- Carries a thumb's push down the axis of a centrifuge rotor to spread two steel pawls and free the rotor.
- Datum: underside of the push button at rest; depths are measured down from it.
- Button: M4 thread, 9.5 mm deep, on the axis.
- Guide: a 6 mm bore from 20 to 43.5 mm deep, ending in a flat face. The pin must stop there on its way up, against an 8 N spring.
- Below the guide, a bore at least 13 mm wide down to 53 mm, then an 8 mm hole.
- Pawls: the tip must stay above 96.5 mm at rest and reach 103.5 mm when the button has moved 8 mm. It enters between the pawls' tails and wedges them apart.
- Push: up to 30 N, every run.
- Steam at 121 °C.
- 600 a year.

The tip rubs on steel pawls every run, so the pin is stainless 420, turned, hardened and ground. It is 96 mm long below the button: at rest the tip is just clear of the pawls, and 8 mm of travel takes it to 104.

The shank is 5.94 mm, a close sliding fit in the 6 mm guide. Over the last 5 mm it tapers to 3.5 mm, which turns the push into a spreading motion, and the end is rounded so that it enters without catching.

An M4 spigot 8 mm long screws into the button, with a 1.5 mm neck so that the shoulder seats flat. A groove 43.5 mm down takes a standard 4 mm E-clip, which meets the end of the guide and stops the upward stroke.

The model, in build123d:

```python
"""Release pin. Its shoulder, under the button, is z = 0; its blunt cone spreads the drive head's pawls."""

from build123d import *

FLANGE_T = 8
BOWL_H = 135
BOWL_WALL = 2
LID_GAP = 4
YOKE_H = 112
LID_WALL = 3.5
LID_BRIM = 10.5
KNOB_H = 32
THREAD_L = 13
WASHER_T = 1.5
BUTTON_H = 23
BUTTON_PROUD = 2
PIN_D, PIN_PLAY, PIN_L, PIN_CONE_L, PIN_TIP_D, PIN_TIP_ROUND = 6, 0.06, 96, 5, 3.5, 1.5
SPIGOT_D = 4
SPIGOT_L = 8
SPIGOT_NECK_D = 3
SPIGOT_NECK_L = 1.5
E_GROOVE_D = 4
E_GROOVE_W = 0.75
YOKE_Z = FLANGE_T + BOWL_WALL
HUB_Z = YOKE_Z + YOKE_H
RIM_Z = FLANGE_T + BOWL_H
LID_Z = RIM_Z + LID_GAP + LID_WALL - LID_BRIM
KNOB_Z = LID_Z + WASHER_T
STEM_L = KNOB_Z - HUB_Z
BUTTON_SEAT = KNOB_H + BUTTON_PROUD - BUTTON_H  # the button's underside, over the knob's base
E_DROP = BUTTON_SEAT + STEM_L + THREAD_L  # the E-clip's groove, under the button


def at_radius(shapes, r):
    return shapes.filter_by(lambda v: abs(v.X - r) < 0.01)


def at_height(shapes, h):
    return shapes.filter_by(lambda v: abs(v.Y - h) < 0.01)


r, spigot = (PIN_D - PIN_PLAY) / 2, SPIGOT_D / 2
with BuildPart() as pin:
    with BuildSketch(Plane.XZ) as half:
        Polygon((0, -PIN_L), (PIN_TIP_D / 2, -PIN_L), (r, PIN_CONE_L - PIN_L), (r, 0), (spigot, 0), (spigot, SPIGOT_L - 0.5),
                (spigot - 0.5, SPIGOT_L), (0, SPIGOT_L), align=None)
        fillet(at_radius(at_height(half.vertices(), -PIN_L), PIN_TIP_D / 2), PIN_TIP_ROUND)
        for d, top, width in ((E_GROOVE_D, -E_DROP, E_GROOVE_W), (SPIGOT_NECK_D, SPIGOT_NECK_L, SPIGOT_NECK_L)):
            with Locations((d / 2, top)):
                Rectangle(PIN_D, width, align=(Align.MIN, Align.MAX), mode=Mode.SUBTRACT)
    revolve(axis=Axis.Z)

result = pin.part
```
